Inboard half of the fold in a drone's arm. Distances run inboard from the split plane.

The arm's inner tube, 40 × 36, ends at 18. The outer half meets the split with a flat face of 43 diameter, and its lug, 14 wide and 6 in radius, turns on a 6 × 24 hardened pin. The pin lies in the split plane, 14.5 from the arm's axis. The arm swings up to 151° about it. Beside the lug the outer half is cut back to 7.4 from the pin's axis, which leaves room for a fork. From 9 outboard of the split its body is 36 in diameter.

A nut with an M45 × 1.5 thread clamps the halves. Closed, its thread covers 14 to 2. It must unscrew outboard, past the split.

Two 3.5 mm leads and one of 2 mm pass through and bend with the fold. Rotor lift is 105 N, 600 outboard of the split, so 63 N m. The pin's angle about the tube differs between arms and is set at assembly. Rain, vibration; 1,200 a year.

Most of this piece is round about the arm, so it is turned from 6061-T6 and then milled for the fork.

A spigot of 35.8 mm enters the tube for 36 mm, with 0.1 mm of glue all round. Being round, it can be bonded at any angle, so one piece serves every arm; a 3 mm cross pin then fixes it. Bored to 31 mm, the spigot sees 105 × 618 / 1,970 mm³ = 33 MPa at the tube's end.

The M45 × 1.5 thread is 9 mm long. The nose beyond it is 43 mm, so the nut passes freely once unscrewed.

The fork is 22 mm wide with a 14.2 mm gap, which leaves two 3.9 mm cheeks. Their 5.98 mm bore grips the pin. The outer half's 36 mm body folds down over a ramp behind the fork, with 0.3 mm to spare. Flats beside it clear the pin's ends, which stand 1 mm proud.

The leads share a 22 × 11 slot. Its mouth at the split is chamfered 0.6 mm for them. But as the arm folds they bend toward the pin, and on that side the fork's gap cuts the chamfer away. The slot's edge there lies in the gap's floor, 10 mm inboard of the split. Left sharp, it could chafe the leads, so it is chamfered 0.6 mm too.

The model, in build123d:

```python
"""Hinge root. x = 0 at the split and runs outboard, so the brief's inboard distances are negative here; the pin stands along z, on the +y side."""

import math
from build123d import *

BOND = 0.2  # glue gap on a diameter
INNER_D, INNER_BORE = 40, 36
CROSS_PIN_D = 3
THREAD_D = 45
THREAD_FROM = -12
THREAD_TO = -3
THREAD_RELIEF_D = 42.8
NOSE_D, FLANGE_D, FLANGE_L, ROOT_END = 43, 45.6, 3.5, -18
CABLE_SLOT, CABLE_SLOT_Y, CABLE_SLOT_EDGE = (22, 11), -4, 0.6
SPIGOT_END, SPIGOT_BORE, SPIGOT_FLOOR, SPIGOT_PIN_X = -54, 31, -17, -40
PIVOT_Y = 14.5
PIVOT_HOLE = 5.98
KNUCKLE_R = 6
FORK_GAP = 14.2
FORK_W = 22
FORK_FLAT = 3.5
FORK_DEPTH, FORK_FROM, FORK_CORNER = 10, 1.5, 3.5
RELIEF_ANGLE = 29
RAMP_GAP = 3.8
DOWN = (Align.CENTER, Align.CENTER, Align.MAX)
sin, cos, tan = (lambda a, f=f: f(math.radians(a)) for f in (math.sin, math.cos, math.tan))


def drilled(d, depth):
    Cylinder(d / 2, depth, align=DOWN, mode=Mode.SUBTRACT)


def turned(profile, axis=Axis.Z, mode=Mode.ADD):
    """Revolves (radius, place along the axis) points."""
    spots = [(r, 0, h) if axis == Axis.Z else (h, 0, r) for r, h in profile]
    revolve(Face(Wire.make_polygon(spots)), axis, mode=mode)


def knuckle(width):
    """The round end of lug or fork, which stands over the split."""
    with BuildPart(mode=Mode.PRIVATE) as end:
        with Locations((0, PIVOT_Y, 0)):
            Cylinder(KNUCKLE_R, width)
        Cylinder(NOSE_D / 2, NOSE_D, rotation=(0, 90, 0), mode=Mode.INTERSECT)
    return end.part


def cable_slot(length):
    """Its mouth at the split is chamfered for the leads; the fork's gap later cuts away the side toward the pin."""
    with BuildPart(mode=Mode.PRIVATE) as slot:
        for over, depth, taper in ((0, length, 0), (2 * CABLE_SLOT_EDGE, math.copysign(CABLE_SLOT_EDGE, length), 45)):
            with BuildSketch(Plane.YZ):
                with Locations((CABLE_SLOT_Y, 0)):
                    SlotOverall(CABLE_SLOT[0] + over, CABLE_SLOT[1] + over)
            extrude(amount=abs(depth), dir=(math.copysign(1, depth), 0, 0), taper=taper)
    return slot.part


def pin_flats():
    with BuildSketch(Plane.YZ) as flats:
        with Locations(*[(PIVOT_Y - KNUCKLE_R + 9, s * (FORK_W / 2 + 10)) for s in (1, -1)]):
            RectangleRounded(20, 20, 2.2)
    return flats.sketch


def fork_gap():
    with BuildSketch(Plane.YZ.offset(KNUCKLE_R)) as gap:
        with Locations((FORK_FROM, 0)):
            RectangleRounded(NOSE_D / 2 + 2 * FORK_CORNER, FORK_GAP, FORK_CORNER, align=(Align.MIN, Align.CENTER))
    return gap.sketch


def slope(angle, gap):
    """A plane that passes the pivot at a distance, on the side toward the axis."""
    return Plane((gap * sin(angle), PIVOT_Y - gap * cos(angle), 0), x_dir=(cos(angle), sin(angle), 0), z_dir=(-sin(angle), cos(angle), 0))


RAMP = slope(-RELIEF_ANGLE, RAMP_GAP)
FLANGE_X = ROOT_END + FLANGE_L

nose, crest, relief, flange, spigot = NOSE_D / 2, THREAD_D / 2, THREAD_RELIEF_D / 2, FLANGE_D / 2, (INNER_BORE - BOND) / 2
with BuildPart() as root:
    turned([(0, 0), (nose, 0), (nose, THREAD_TO + 1), (crest, THREAD_TO), (crest, THREAD_FROM), (relief, THREAD_FROM), (relief, FLANGE_X), (flange, FLANGE_X), (flange, ROOT_END),
            (spigot, ROOT_END), (spigot, SPIGOT_END + 0.8), (spigot - 0.8, SPIGOT_END), (SPIGOT_BORE / 2, SPIGOT_END), (SPIGOT_BORE / 2, SPIGOT_FLOOR), (0, SPIGOT_FLOOR)], Axis.X)
    add(cable_slot(SPIGOT_FLOOR), mode=Mode.SUBTRACT)
    add(knuckle(FORK_W))
    extrude(fork_gap(), -KNUCKLE_R - FORK_DEPTH, mode=Mode.SUBTRACT)
    with BuildPart(mode=Mode.SUBTRACT):  # chamfers the slot's edge in the gap's floor, where the leads bend toward the pin
        add(Pos(-FORK_DEPTH, 0, 0) * cable_slot(SPIGOT_FLOOR))
        extrude(fork_gap(), -KNUCKLE_R - FORK_DEPTH - CABLE_SLOT_EDGE, mode=Mode.INTERSECT)
    with BuildSketch(RAMP):
        Rectangle(NOSE_D, FORK_GAP, align=(Align.MAX, Align.CENTER))
    extrude(amount=20, mode=Mode.SUBTRACT)
    extrude(pin_flats(), -FORK_FLAT, mode=Mode.SUBTRACT)
    with Locations((0, PIVOT_Y, FORK_W / 2)):
        drilled(PIVOT_HOLE, FORK_W)
    with Locations((SPIGOT_PIN_X, 0, INNER_D / 2)):
        drilled(CROSS_PIN_D, INNER_D)

result = root.part
```
